Design the middle of a servo motor's case: it holds the stator, takes away its heat and joins the two end pieces. Annual need: 100,000. Take z from the front face; the end pieces stand 56 mm apart.

Stator: 36.07 mm across, shrunk in, from z 9 to 42, with a tab 2 mm wide and 0.8 mm high at 210 degrees. Resin is poured round it afterwards and should stop it moving rearward. Spigots, 2.5 mm long: 35.38 mm in front, 36.18 mm behind.

The outside is limited to 40 mm square. M4 mounting screws at 135 and 315 degrees on a 46 mm circle need straight access from behind for 7 mm heads. M3 through bolts run at (15.5, 15.5) and (-15.5, -15.5).

On the +x side: a 4.5 mm cable port at y -2.5, z 50; an M3 earth screw at y 6.4, z 49.7; M2.5 screws at y ±8, z 43.5. The case reaches about 75 °C.

The section is constant over 56 mm and the walls are thin, so draft is unwelcome. An extrusion in 6063-T6 has none and conducts heat well; it is sawn, bored and drilled.

Two corners become flutes 7.5 mm deep, which clear the M4 heads and their driver. The other two stay solid round 3.4 mm bolt holes.

The bore steps up from 35.4 to 36 mm, and the stator lands on that shoulder at z 9. Behind the seat it opens to 36.2 mm, so the stack drops in freely until it reaches its fit. A groove of 36.8 mm at z 45.3 fills with resin and locks the stator. The M2.5 holes open into the bore below that groove, so they must be plugged while the resin is poured and sets.

The tab's groove lies at 210 degrees, where about 3 mm of wall remains outside it; at the middle of a flat there would be 1 mm. For the same reason the M2.5 threads, 8 mm off centre, get 3.8 mm of metal instead of 1.9.

The part in FreeCAD (millimetres):

```python
"""Housing. Its front face lies on z = 0; the constants ending in _Z count from the shaft's tip, 30 mm in front of that face."""

import math
import FreeCAD as App
import Part
from FreeCAD import Vector

FRAME, CORNER_R = 40, 4
SHAFT_OUT = 25
FLANGE_T = 5
HOUSING_L = 56
FLUTE_AT, FLUTE_R, FLUTE_EDGE_R = 16.5, 4, 0.5
FLUTE_ANGLES = (135, 315)
BOLT_AT, BOLT_HOLE = 15.5, 3.4  # through bolts, M3
LEAD_IN = 0.3
FRONT_BORE, STATOR_D, REAR_BORE, SHOULDER_RELIEF_D = 35.4, 36, 36.2, 36.4
KEY_GROOVE_D, KEY_GROOVE_Z, KEY_GROOVE_W = 36.8, 75.3, 1.6  # the potting fills it, and so stops the stator at the rear
FACE_Z = SHAFT_OUT
HOUSING_Z = FACE_Z + FLANGE_T
LAMINATIONS = 66
LAMINATION_T = 0.5
STACK_Z = 39
STACK_L = LAMINATIONS * LAMINATION_T
TAB_ANGLE, TAB_W, TAB_H, TAB_PLAY = 210, 2, 0.8, 0.2  # keys the stack to the housing; the potting takes up its play
STACK_TOP = STACK_Z + STACK_L
POWER_Z = 73.5
POWER_SCREW_Y = 8
PORT_Y, PORT_Z, PORT_D = -2.5, 80, 4.5
EARTH_Y = 6.4
EARTH_Z = 79.7
BOLTS = [(BOLT_AT, BOLT_AT), (-BOLT_AT, -BOLT_AT)]


def polar(r, angle):
    return Vector(r * math.cos(math.radians(angle)), r * math.sin(math.radians(angle)), 0)


def upright_edges(shape):
    return [e for e in shape.Edges if e.BoundBox.ZLength > HOUSING_L / 2]


def rounded_box(length, width, r):
    """A box as long as the housing, centred on the z axis, with its upright edges rounded."""
    box = Part.makeBox(length, width, HOUSING_L, Vector(-length / 2, -width / 2, 0))
    return box.makeFillet(r, upright_edges(box))


def half_section(*points):
    """A section to revolve about z, from (diameter, z) points."""
    corners = [Vector(d / 2, 0, z) for d, z in points]
    return Part.Face(Part.makePolygon(corners + corners[:1]))


def corners(at, r, angles):
    """Corners to take out of the frame: each reaches r inside the point (at, at), and is rounded about it."""
    corner = rounded_box(FRAME, FRAME, r)
    return [corner.translated(polar((at - r + FRAME / 2) * math.sqrt(2), angle)) for angle in angles]


def frame_block():
    """The rounded square with its two flutes."""
    block = rounded_box(FRAME, FRAME, CORNER_R)
    for corner in corners(FLUTE_AT, FLUTE_R, FLUTE_ANGLES):
        block = block.cut(corner)
    flute_wall = FLUTE_AT - FLUTE_R
    flute_edges = []
    for e in upright_edges(block):
        c = e.CenterOfMass
        if c.x * c.y < 0 and abs(abs(c.x) + abs(c.y) - flute_wall - FRAME / 2) < 0.01:
            flute_edges.append(e)
    return block.makeFillet(FLUTE_EDGE_R, flute_edges)


def stator_tab(play=0):
    """The laminations' tab, or with play its groove in the housing."""
    tab = rounded_box(4 * TAB_H, TAB_W + 2 * play, 0.3 + play)
    tab.translate(Vector(STATOR_D / 2 + TAB_H + play - 2 * TAB_H, 0, 0))
    return tab.rotated(Vector(0, 0, 0), Vector(0, 0, 1), TAB_ANGLE)


def housing_bore():
    """The bore as (diameter, z), from the housing's front face."""
    shoulder, seat_end, groove = STACK_Z - HOUSING_Z, STACK_TOP - HOUSING_Z, KEY_GROOVE_Z - HOUSING_Z
    return [(FRONT_BORE + 2 * LEAD_IN, 0), (FRONT_BORE, LEAD_IN), (FRONT_BORE, shoulder), (SHOULDER_RELIEF_D, shoulder), (SHOULDER_RELIEF_D, shoulder + LAMINATION_T),
            (STATOR_D, shoulder + LAMINATION_T), (STATOR_D, seat_end), (REAR_BORE, seat_end + 0.5), (REAR_BORE, groove), (KEY_GROOVE_D, groove),
            (KEY_GROOVE_D, groove + KEY_GROOVE_W), (REAR_BORE, groove + KEY_GROOVE_W), (REAR_BORE, HOUSING_L - LEAD_IN), (REAR_BORE + 2 * LEAD_IN, HOUSING_L)]


housing = frame_block()
housing = housing.cut(stator_tab(TAB_PLAY))
for x, y in BOLTS:
    housing = housing.cut(Part.makeCylinder(BOLT_HOLE / 2, HOUSING_L, Vector(x, y, 0)))
bore = half_section((0, 0), *housing_bore(), (0, HOUSING_L))
housing = housing.cut(bore.revolve(Vector(0, 0, 0), Vector(0, 0, 1), 360))

# Wire port, the M3 hole of the earth screw and the two M2.5 holes
for y, z, d in [(PORT_Y, PORT_Z, PORT_D), (EARTH_Y, EARTH_Z, 3), (POWER_SCREW_Y, POWER_Z, 2.5), (-POWER_SCREW_Y, POWER_Z, 2.5)]:
    housing = housing.cut(Part.makeCylinder(d / 2, FRAME / 4, Vector(FRAME / 2, y, z - HOUSING_Z), Vector(-1, 0, 0)))
housing = housing.cut(Part.makeCone(PORT_D / 2, PORT_D / 2 + LEAD_IN, LEAD_IN,
                                    Vector(FRAME / 2 - LEAD_IN, PORT_Y, PORT_Z - HOUSING_Z), Vector(1, 0, 0)))

result = housing.removeSplitter()
Part.show(result)
```
